- Seals the cover of a pool robot's dry box, which holds the motors and the electronics. One leak ruins the robot.
- 20,000 a year, one in each robot.
- Groove, in the cover: 4.6 mm wide, 2.6 mm deep. Its inner wall is a rectangle of 76.6 x 264.6 mm with corner radii of 4.8 mm.
- The box's flange closes flat on the groove, plastic on plastic.
- Twelve thread-forming screws in plastic hold the cover, up to 54 mm apart lengthwise and 98 mm apart across the ends, where a rib 26 mm deep stiffens the cover. They can spare about 150 N each for the seal.
- Outside pressure: 0.5 bar, at 5 m depth.
- Must stay in the groove while the cover is lifted on from below.
- Chlorinated or salt water; opened only for repair.

Screws in plastic can't press a wide, flat gasket, so I use a round cord, which seals along a narrow line. In nitrile of 60 Shore A it should need about 135 N a screw.

- The cord is 3.5 mm thick, and 3.47 mm once it is stretched into place. In the 2.6 mm groove it is squeezed by 0.87 mm, or 25 %, enough to follow a cover that bows between screws.
- It fills 9.5 of the groove's 12 mm², so the rubber has room to spread and the flange can close.
- It is moulded as an endless loop, so there is no joint to leak.
- The loop hugs the groove's inner wall, so that it stays put while the cover goes on. Moulded rubber 265 mm long varies by about 2 mm either way, so many loops made to the wall's own size would lie loose. I mould the loop 1.5 % smaller than the wall, 75.5 x 260.6 mm inside. Then even the longest has to stretch by 2 mm.
- The mould parts round the cord's equator, so the flash lies at its sides, clear of the two lines that seal.

The part in FreeCAD (millimetres):

```python
"""Motor box gasket. An endless round cord of 60 Shore A, drawn as moulded: it stretches to hug its groove's inner wall; the screws squeeze it with about 135 N each."""

import math
import FreeCAD as App
import Part
from FreeCAD import Vector

BOX_W = 83
BOX_L = 271
GASKET_D = 3.5
GASKET_GROOVE = (4.6, 2.6)
GASKET_INSET = 0.9
GASKET_SHORT = 0.015  # the loop is moulded this much smaller than the groove's inner wall, so that even the longest must stretch

wall = GASKET_GROOVE[0] / 2 + GASKET_INSET  # from the box's outline in to the groove's inner wall
inside = [(1 - GASKET_SHORT) * (size - 2 * wall) for size in (BOX_W, BOX_L)]

# the cord's centre line: a rectangle with round corners
x, y = [(size + GASKET_D) / 2 for size in inside]
radius = 8 - wall + GASKET_D / 2
runs = []
for k, (i, j) in enumerate(((1, -1), (1, 1), (-1, 1), (-1, -1))):
    centre = Vector(i * (x - radius), j * (y - radius), 0)
    angles = [math.radians(90 * k + a) for a in (-90, -45, 0)]
    runs.append([centre + Vector(math.cos(a), math.sin(a), 0) * radius for a in angles])
edges = []
for k, run in enumerate(runs):
    edges.append(Part.Arc(*run).toShape())
    edges.append(Part.LineSegment(run[-1], runs[(k + 1) % len(runs)][0]).toShape())
line = Part.Wire(edges)

profile = Part.Wire([Part.Circle(runs[0][0], Vector(1, 0, 0), GASKET_D / 2).toShape()])
gasket = line.makePipeShell([profile], True, False)

result = gasket
Part.show(result)
```
